Please design the keeper for the inlet screen of a vacuum pump. The screen is a disc, 99.8 mm across, 0.5 mm thick and about 10 g, that lies loose on a ledge in a throat of 100 mm bore.

Measured up from the ledge, the throat has a groove from 0.3 to 2.3 mm, 101.6 mm across at its floor. The recess for the chamber's flange begins at 4.5 mm; stay below it. The keeper must hold the disc with the pump upright or on its side. The user takes it out with pliers to clean the screen, then puts the same one back. Cover as little of the opening as you can, since all the pumped gas passes here.

Surroundings: high vacuum, nitrogen, argon, hydrogen, bake-out at 120 °C. We need 1,000 a year.

A bent wire does this without a screw or a thread at the inlet. It is 1.6 mm stainless spring steel 301, which opens again after each removal.

The ring follows a circle of 100 mm at the wire's middle. Half the wire, 0.8 mm, sits in the groove; the other half stands in the throat and laps the disc by 0.7 mm. Disc and wire together take 2.1 mm, which leaves 0.2 mm of play under the groove's upper edge.

To pass the throat the ring must shrink by 1.6 mm in diameter, so its ends close by π × 1.6 = 5 mm. The arc therefore spans only 340°, and the ends do not meet. Closing it stresses the wire to about 2 × 5 × 193,000 × 0.8 / (3π × 50²) = 66 MPa, so it does not set.

Both ends turn inward on a 3.5 mm radius and run 5 mm straight, as a grip for the pliers.

The model, in CadQuery:

```python
"""Spring ring. Both ends turn inward, for pliers.

Height 0 is the wire's middle, 1.3 mm above the ledge.
"""

import math

import cadquery as cq

THROAT = 100
RING_WIRE = 1.6
RING_ARC = 340
RING_BEND = 3.5
RING_TAB = 5

radius = THROAT / 2
middle = math.radians(RING_ARC / 2)
end = math.radians(RING_ARC)

path = (
    cq.Workplane("XY")
    .moveTo(radius - RING_BEND - RING_TAB, -RING_BEND)
    .lineTo(radius - RING_BEND, -RING_BEND)
    .tangentArcPoint((RING_BEND, RING_BEND))
    .threePointArc(
        (radius * math.cos(middle), radius * math.sin(middle)),
        (radius * math.cos(end), radius * math.sin(end)),
    )
    .tangentArcPoint(
        (
            -RING_BEND * (math.cos(end) + math.sin(end)),
            RING_BEND * (math.cos(end) - math.sin(end)),
        )
    )
    .polarLine(RING_TAB, RING_ARC + 180)
    .wire()
)

result = (
    cq.Workplane("YZ", origin=(radius - RING_BEND - RING_TAB, -RING_BEND, 0))
    .circle(RING_WIRE / 2)
    .sweep(path)
)
```
